Between a reception robot's base cover and its hips, a short blue column hides the steel post that carries the body. One piece. Heights are from the floor, and all ovals share the post's axis.

- Above: the hip shell ends at 465 in an oval of 172 × 134 mm. An oval spigot, 154.4 × 116.4 mm, hangs 12 mm below it. The column is fixed to this shell for good.
- Below: the base cover's top lies at 292.4, an oval of about 182 × 136 mm with an opening of 122.4 × 94.4 mm. It comes in two halves that slide away forward and rearward for service, while the column stays. No gap may show the inside.
- Through the middle run the 40 mm square post and its cables, together 54 mm square.
- It carries only itself, and is wiped with disinfectant.

The column is a light skin that hangs from the hips, so I print it in PA12 and paint it blue.

Outside it runs from 182 × 136 mm at the foot, where it meets the cover's edge, to 166 × 128 mm under the hips. An oval bore of 155 × 117 mm takes the hip spigot with 0.3 mm of play a side for the adhesive. At the waist of the column that leaves a 3.5 mm wall.

A 5 mm floor closes the foot round an opening of 112 × 84 mm, ample for post and cables. From it a 12 mm collar hangs into the cover's opening. It hides the 0.6 mm gap between column and cover, and has 1.5 mm of space all round, so both cover halves slide away without touching the column.

A fine groove, 2 mm wide and 1 mm deep, runs round near the top.

The model, in CadQuery:

```python
"""Column."""

import math
import cadquery as cq

PLAY = 0.3  # between printed pieces, a side
RIM_Z = 50
COLUMN_Z = 293
HIP_Z = 465
COLUMN = [(COLUMN_Z, 91, -68, 68), (304, 86, -65, 65), (322, 83, -64, 64), (400, 81, -62, 62), (445, 82, -63, 63), (HIP_Z, 83, -64, 64)]
COLUMN_LINE_Z = 453
LINE_WIDE = 2
LINE_DEEP = 1
BASE_MOUTH = (60, 46)
COLUMN_BORE = (77.5, 58.5)
SPIGOT_WALL = 4
SPIGOT_HIGH = 12
COLUMN_FLOOR = 5


def plug(half_axes, z0, z1, grow=0):
    """An upright block of elliptic section."""
    return cq.Workplane("XY", origin=(0, 0, z0)).ellipse(half_axes[0] + grow, half_axes[1] + grow).extrude(z1 - z0)


def graded(rows, count):
    """Rows at even steps, on curves that pass through the given ones and never overshoot them."""
    steps = [math.dist(a, b) for a, b in zip(rows, rows[1:])]
    rates = [[(v - u) / h for u, v in zip(a, b)] for a, b, h in zip(rows, rows[1:], steps)]
    slopes = [rates[0], *([2 * p * q / (p + q) if p * q > 0 else 0 for p, q in zip(a, b)] for a, b in zip(rates, rates[1:])), rates[-1]]
    out = []
    for i in range(count):
        s, k = i * sum(steps) / (count - 1), 0
        while k < len(steps) - 1 and s > steps[k]:
            s, k = s - steps[k], k + 1
        t, h = s / steps[k], steps[k]
        out.append(tuple((1 + 2 * t) * (1 - t) ** 2 * a + t * (1 - t) ** 2 * h * p + t * t * (3 - 2 * t) * b + t * t * (t - 1) * h * q
                         for a, b, p, q in zip(rows[k], rows[k + 1], slopes[k], slopes[k + 1])))
    return out


def row_at(rows, z):
    """The row at any height."""
    fine = graded(rows, 120)
    a, b = next((pair for pair in zip(fine, fine[1:]) if pair[1][0] >= z), fine[-2:])
    return tuple(u + (v - u) * (z - a[0]) / (b[0] - a[0]) for u, v in zip(a, b))


def inside(rows, wall, low, high):
    """The rows of the room behind a wall, between two heights."""
    ways = (1, -1, 1, -1)  # which way each size moves
    heights = [low, *(r[0] for r in rows if low + 4 < r[0] < high - 4), high]
    return [(z, *(v + way * wall * math.hypot(1, (b - a) / 4) for v, a, b, way in zip(row_at(rows, z)[1:], row_at(rows, z - 2)[1:], row_at(rows, z + 2)[1:], ways))) for z in heights]


def oval(x, y, z, a, b, arcs=2, steps=10):
    """A level oval with half axes a and b, in equal arcs."""
    edges = []
    for arc in range(arcs):
        turns = [2 * math.pi * (arc + k / steps) / arcs for k in range(steps + 1)]
        points = [cq.Vector(x + a * math.cos(t), y + b * math.sin(t), z) for t in turns]
        ways = [cq.Vector(-a * math.sin(t), b * math.cos(t), 0) for t in (turns[0], turns[-1])]
        edges.append(cq.Edge.makeSpline(points, tangents=ways, parameters=turns, scale=False))
    return cq.Wire.assembleEdges(edges)


def upright(rows, wall=0, span=None, count=24):
    """A smooth body through level rows; with a wall, the room inside it over a span of heights."""
    rows = [(z, -x, x, y0, y1) for z, x, y0, y1 in rows]
    rows = inside(rows, wall, *span) if wall else rows
    sections = [oval((x0 + x1) / 2, (y0 + y1) / 2, z, (x1 - x0) / 2, (y1 - y0) / 2) for z, x0, x1, y0, y1 in graded(rows, count)]
    return cq.Workplane(obj=cq.Solid.makeLoft(sections))


def line_round(rows, z):
    """What a fine line takes out of an upright shell at the height z."""
    return (
        cq.Workplane("XY", origin=(0, 0, z))
        .box(200, 200, LINE_WIDE, centered=(True, True, False))
        .cut(upright(rows, LINE_DEEP, (z - 4, z + 4), 4))
    )


def spigot(half_axes, z, high):
    """A spigot that hangs from z, less its play, with a lead-in."""
    a, b = half_axes[0] - PLAY, half_axes[1] - PLAY
    return (
        cq.Workplane("XY", origin=(0, 0, z))
        .ellipse(a, b)
        .workplane(offset=1 - high)
        .ellipse(a, b)
        .workplane(offset=-1)
        .ellipse(a - 1, b - 1)
        .loft(ruled=True)
    )


result = (
    upright(COLUMN)
    .cut(line_round(COLUMN, COLUMN_LINE_Z))
    .union(spigot(BASE_MOUTH, COLUMN_Z, SPIGOT_HIGH))
    .cut(plug(COLUMN_BORE, COLUMN_Z + COLUMN_FLOOR, HIP_Z + 1))
    .cut(plug(BASE_MOUTH, RIM_Z, HIP_Z, -SPIGOT_WALL))
)
```
